A router's frame lies on a bench on cross members. This one closes the frame at the front and, turned round, at the rear.

Datum: outer end and bench; u runs inward, z up. Both ends are alike.
- The frame is 1400 mm wide. Two 60 mm wide side members lie on top, flush with the ends, their undersides at z 60.
- A corner plate stands against the outer face at each end, at the rear over a shim, held by M6 screws at u/z 18/35, 165/18 and 165/42.
- Behind that face sits an 8 mm thick threaded plate, 168 x 44 mm. It must be fixed from outside at u 60 and 125, z 30, and be slid in from the end.
- Load: about 600 N of weight, and up to 1,200 N pulling or pushing at each corner plate's screws.
- The front one also carries a tab 72 mm wide, welded to its outer face 355 mm from the left end, z 8 to 14.
- Dry workshop. The frame is welded and painted.
- 240 a year.

The height of 60 mm and the inner threaded plates both point to a square hollow section: 60 x 60 x 3 mm in S235, sawn to 1400 mm. It lies flat on the bench, and its open ends let the threaded plates in.

Only the outer wall is drilled. Each end has three 6.6 mm holes for the M6 screws and two 10 mm holes through which the inner plate is plug welded. A 3 mm wall would hold only three turns of an M6 thread, so the threads stay in the inner plate and the wall is just clamped between the two plates.

The 1,200 N is shared by three screws, 400 N each on average, which the clamped wall carries easily. The hole pattern is mirrored about the middle, so one drilling jig serves both ends, and the same tube serves front and rear.

CAD program (build123d, mm):

```python
"""End tube. The origin is the tube's middle and x runs along it: the ends are x = -700 and 700, the outer face is y = -30, the bench z = -30."""

from build123d import *

X, Y, Z = Vector(1, 0, 0), Vector(0, 1, 0), Vector(0, 0, 1)
SIDES = (-1, 1)
WIDTH = 1400
TUBE, TUBE_R = 60, 6
TUBE_WALL = 3
FRAME_BOLTS = [(18, 35), (165, 18), (165, 42)]
PLUG_WELDS, PLUG_WELD_D = [(60, TUBE / 2), (125, TUBE / 2)], 10  # they fix the nut plates in the end tubes


def at(origin, z=Z, x=None):
    """A place: its origin, where its z axis points and, if that matters, its x axis."""
    z = Vector(z)
    return Location(Plane(Vector(origin), x_dir=x or (Y if abs(z.X) > 0.9 else X), z_dir=z))


def tube(length):
    with BuildPart() as piece:
        with BuildSketch(Plane.YZ):
            RectangleRounded(TUBE, TUBE, TUBE_R)
            RectangleRounded(TUBE - 2 * TUBE_WALL, TUBE - 2 * TUBE_WALL, TUBE_R - TUBE_WALL, mode=Mode.SUBTRACT)
        extrude(amount=length / 2, both=True)
    return piece.part


END_TUBE_HOLES = [(size, (s * (WIDTH / 2 - u), -TUBE / 2, z - TUBE / 2), -Y)  # size, place, the way that the wall faces
                  for size, spots in ((6.6, FRAME_BOLTS), (PLUG_WELD_D, PLUG_WELDS)) for s in SIDES for u, z in spots]
length = WIDTH
holes = END_TUBE_HOLES

with BuildPart() as piece:
    add(tube(length))
    for size, place, way in holes:
        with Locations(at(place, way)):
            Hole(size / 2, TUBE_WALL + 1)

result = piece.part
```
